A drone's arm folds upward by hand and must stay at any angle. Two friction washers per arm do that, one on each side of the hinge fork; with eight arms that makes 1,600 a year.

The fork's ears are hard-anodised aluminium, with flat outer faces 28.5 mm square and 48 mm apart. Opposite each ear, 5.5 mm away, is the surface that presses: on one side the floor of a 27.8 mm counterbore, on the other the stainless steel head of the hinge pin, which slides in a 28 mm bore and is keyed against turning. The pin's shank is 9.96 mm. Springs squeeze the stack all the time, with 9 kN while the washers are new; wear of 0.1 mm on each costs an eighth of that.

The level arm weighs on the hinge with 37 N m, shared by the two washers. They see rain, dust and a few folds a day. No grease, and no seizing after a winter in store.

The friction radius is worth more than anything else here, so the washer fills its seat: 27.6 mm outside, 0.2 less than the smaller bore. The bore is 10.3 mm, which leaves 0.17 mm all round the pin. In the counterbore the washer can shift only 0.1 mm and stays off the pin; in the 28 mm bore it can shift 0.2 mm and may rest on it, with no more than its own few grams. The mean friction radius is then 10.0 mm.

To hold 37 N m, two faces under 9 kN need a friction of 37 / (2 x 9000 x 0.0100) = 0.21. Phenolic laminate, dry on hard anodising, should give about 0.3, or 54 N m; that is to be tested, and on the pin's steel head too, where one washer may slip first. Worn by 0.1 mm each, the washers would still hold 47 N m, and need a friction of 0.235. Water lubricates phenolic, and the arm must hold in rain as well: the test is to be run wet too, since below these figures the arm sinks on whoever folds it. The laminate neither rusts nor seizes to aluminium.

The pressure is about 19 MPa on the 480 mm2 left inside the chamfers. The thickness is the 5.5 mm between ear and seat. Each washer is turned, with 0.3 mm chamfers on all edges so that it enters its seat without fraying.

The model, in CadQuery:

```python
"""Fold washer."""

import cadquery as cq

PIN_D = 10
FOLD_WASHER_D = 27.6
FOLD_WASHER_T = 5.5

washer = (
    cq.Workplane("XY")
    .circle(FOLD_WASHER_D / 2)
    .circle((PIN_D + 0.3) / 2)
    .extrude(FOLD_WASHER_T)
    .faces("<Z or >Z")
    .edges()
    .chamfer(0.3)
)

result = washer
```
